A robot's base turns slightly more than a full circle. A dog on the turning part pushes this slider along a fixed trough until it strikes a crushable cup.

Heights are from the trough block's top, lengths from the trough's middle.
- Trough: 44.6 mm wide, 43 deep. Side grooves, 60 across, lie 12.7 to 27.05 below the top.
- Entry from above, through openings 60 × 90 mm (corner radius 8.5) at the trough's ends.
- Cups: 40 mm in diameter, centred 20 below the top, faces 76 either way.
- Dog: its lower edge is 4 above the top, rounded by 5. It covers the trough from 15 mm on one side of the centre line to 45 on the other. It swings about an upright axis 285 from that line, on the 15 mm side, and its flat face turns with it.
- When the dog's leading face is 21 past the middle, the slider must touch the cup.
- A rod sweeps 32 above the top.
- Crash of 10 kJ, either way: a cup folds at about 140 kN over 60 mm, and the slider's friction takes the rest. Oil and dust.
- 150 a year.

From pushed face to cup face is 76 − 21 = 55 mm. I split it into an upright 30 mm thick and a shoe 80 mm long: 15 + 40 = 55, the same both ways.

The upright rises 30 mm above the block, 2 mm under the rod. 10 kJ over 60 mm makes the dog push with 167 kN: 140 for the cup and 27 for friction. Flat on the upright, over about 37 × 18 mm, that would press with 250 MPa. But the dog swings: its face is 1° askew when the slider touches the cup and about 12° when the cup is folded, so it bears on the upright's outer edge and crushes it.

The force acts 18 mm above the shoe and bends the 44 × 30 mm root with about 455 MPa, leaving out its 8.5 mm fillet. Some 18 mm off centre, it also twists the root with about 330 MPa, which makes an equivalent stress of 730 MPa. That calls for quenched and tempered 42CrMo4, milled from a block and zinc plated against rust. Even this yields at the surface, at about 650 MPa. Fully yielded, the root carries 6.4 kN m in bending and 5.7 in twist, against 3.0 of each, so it stops the robot once. After a crash, a new slider must go in with the new cup.

Dog and cup push 38 mm apart in height, which tips the slider with 6.3 kN m. Tongues along the shoe's full 80 mm, 14 mm high and 7 mm proud, hold it down in the grooves until the folding cup lets its front run out. The shoe's ends are 44 mm wide and 42 mm high, so they cover the whole cup.

The model, in build123d:

```python
"""Stop flap, the slider: X runs along the trough, Y up from 20 below the block's top, and Z across from the trough's centre line."""

import math
from build123d import *

DOG_H = 91
DOG_W = 136
DOG_FOOT = 30
DOG_T = 32
DOG_HALF = [(DOG_W / 2, 0, 0), (DOG_W / 2, DOG_FOOT, 0), (DOG_T / 2, DOG_FOOT, 30), (DOG_T / 2, DOG_H, 5)]
STOP_H = 50
STOP_FLOOR = 7
GUIDE_Z = 30
FLAP_W, FLAP_T, FLAP_UP, FLAP_SHOE, TONGUE_W, TONGUE_T = 44, 30, 50, 80, 7, 14
FLAP_HALF = [(FLAP_SHOE / 2, STOP_FLOOR + 1 - GUIDE_Z, 0), (FLAP_SHOE / 2, STOP_H - GUIDE_Z, 0), (FLAP_T / 2, STOP_H - GUIDE_Z, 8.5), (FLAP_T / 2, FLAP_UP, 3)]
DOG_SECTION, FLAP_SECTION = (half + [(-y, z, r) for y, z, r in half[::-1]] for half in (DOG_HALF, FLAP_HALF))


def outline(points):
    """A face in XY through corners (x, y) or (x, y, corner radius)."""
    spots, edges, ends = [Vector(*p[:2]) for p in points], [], []
    for k, p in enumerate(points):
        here = spots[k]
        back, ahead = (spots[k - 1] - here).normalized(), (spots[(k + 1) % len(spots)] - here).normalized()
        if len(p) < 3 or not p[2]:
            ends.append((here, None, here))
            continue
        half = math.acos(back.dot(ahead)) / 2
        leg = p[2] / math.tan(half)
        ends.append((here + back * leg, here + (back + ahead).normalized() * (p[2] / math.sin(half) - p[2]), here + ahead * leg))
    for (start, middle, end), following in zip(ends, ends[1:] + ends[:1]):
        if middle is not None:
            edges.append(Edge.make_three_point_arc(start, middle, end))
        if (following[0] - end).length > 1e-6:
            edges.append(Edge.make_line(end, following[0]))
    return Face(Wire(edges))


def box(x0, x1, y0, y1, r=0.0):
    return [(x0, y0, r), (x1, y0, r), (x1, y1, r), (x0, y1, r)]


def centred(w, h, r=0.0):
    return box(-w / 2, w / 2, -h / 2, h / 2, r)


def pad(plane, sketch, start, end, edge=0.0, mode=Mode.ADD):
    """Extrudes a sketch between two heights over a plane, with both rims rounded."""
    face = plane.offset(start) * (sketch if isinstance(sketch, Face) else outline(sketch))
    with BuildPart(mode=Mode.PRIVATE) as feature:
        extrude(face, end - start, dir=plane.z_dir)
        if edge:
            fillet([e for f in feature.faces().filter_by(plane) for e in f.edges()], edge)
    add(feature.part, mode=mode)


# Its top stays under the rod that sweeps over the trough
with BuildPart() as flap:
    pad(Plane.XY, FLAP_SECTION, -FLAP_W / 2, FLAP_W / 2)
    pad(Plane.XY, centred(FLAP_SHOE, TONGUE_T), -FLAP_W / 2 - TONGUE_W, FLAP_W / 2 + TONGUE_W)

result = flap.part
```
